- Closes the magnetic circuit across three legs of a 75 kVA transformer, at top and bottom. 4,000 a year.
- Datum: middle of the face toward the windows.
- Legs: 85 wide, stacked 120 deep, at -200, 0 and 200. Outer legs end in 45° mitres, the centre leg in a 90° point. In successive 6 mm packets their ends run on by -6, -3, 0, 3, 6 mm, then back.
- Flux: 4 V a turn at 60 Hz; stay under 1.6 T.
- Clamps squeeze the stack front and rear, 10 kN at each end and 10 kN in the middle. The middle force comes from an M8 rod in a 10.5 mm sleeve through the yoke; the clamps will be drilled to suit its height.
- An earthing foil, 20 x 0.46, enters the upper yoke's outer edge 60 left of the middle and 6 behind the front, 34 deep.
- Room: 88 high, and no longer than the legs' outer edges.

The yoke carries the same flux as a leg, so I give it the same section, 85 high by 120 deep. At 4 V a turn that is 4 / (4.44 × 60 × 0.0102 × 0.96) = 1.53 T.

It is a stack of grain-oriented strips, cut to length with mitred ends and a V notch for the centre leg. The twenty packets follow the legs' steps, so most joints are offset from those in the next packet, and the flux can bridge the gaps through the sheets beside them. Tips that would stand out of the core's corners are cropped at 485 overall.

The rod needs a hole in the middle, which costs iron. I put it 58 from the window face, behind the centre leg's point, where the flux is least. At 11 mm it clears the sleeve, and leaves 4 mm to the deepest notch.

The foil parts two sheets, over a slit 22 wide and 35 deep. Both yokes have it, so one design serves top and bottom.

CAD program (CadQuery, mm):

```python
"""Core yoke. Origin: the middle of the face toward the windows, where the notch takes the centre leg."""

import cadquery as cq

RELIEF = 2  # the slit is this much wider than the earth strip
LEG_W, STACK, LEG_PITCH, WINDOW_H = 85, 120, 200, 332  # 1.53 T
YOKE_L, CORE_H = 2 * LEG_PITCH + LEG_W, WINDOW_H + 2 * LEG_W
LAP_STEPS = (-6, -3, 0, 3, 6)  # how far the strips of a leg run on past the mitre
LAPS = 2 * (LAP_STEPS + LAP_STEPS[::-1])  # to and fro through the stack
PACKET = STACK / len(LAPS)
YOKE_HOLE = 11
YOKE_ROD_RISE = 58  # from the window: behind the tip of the centre leg, where the flux is least
EARTH_STRIP_W, EARTH_STRIP_T, EARTH_STRIP_L = 20, 0.46, 35
EARTH_STRIP_X, EARTH_STRIP_Y = -60, PACKET - STACK / 2  # tucked in behind the upper yoke's first packet


def core_stack(strip):
    """strip(lap): the outline of one packet. Tips that would stand out of the core's corners are cropped."""
    stack = cq.Workplane("XZ")
    for k, lap in enumerate(LAPS):
        packet = (
            cq.Workplane("XZ")
            .workplane(offset=k * PACKET - STACK / 2)
            .polyline(strip(lap))
            .close()
            .extrude(PACKET)
        )
        stack = stack.union(packet)
    return stack.intersect(cq.Workplane("XY").box(YOKE_L, STACK, CORE_H))


def yoke_strip(lap):
    x, notch = YOKE_L / 2 - lap, LEG_W / 2 + lap
    return [(LEG_W - x, 0), (-notch, 0), (0, notch), (notch, 0), (x - LEG_W, 0), (x, LEG_W), (-x, LEG_W)]


strips = core_stack(yoke_strip)
rod_hole = (
    cq.Workplane("XZ")
    .center(0, YOKE_ROD_RISE)
    .circle(YOKE_HOLE / 2)
    .extrude(STACK, both=True)
)
# The earth strip only parts two sheets; its room is drawn as a slit, in both yokes
earth_slit = (
    cq.Workplane("XY")
    .box(EARTH_STRIP_W + RELIEF, EARTH_STRIP_T, EARTH_STRIP_L, centered=(True, True, False))
    .translate((EARTH_STRIP_X, EARTH_STRIP_Y - EARTH_STRIP_T / 2, LEG_W - EARTH_STRIP_L))
)
yoke = strips.cut(rod_hole).cut(earth_slit)

result = yoke
```
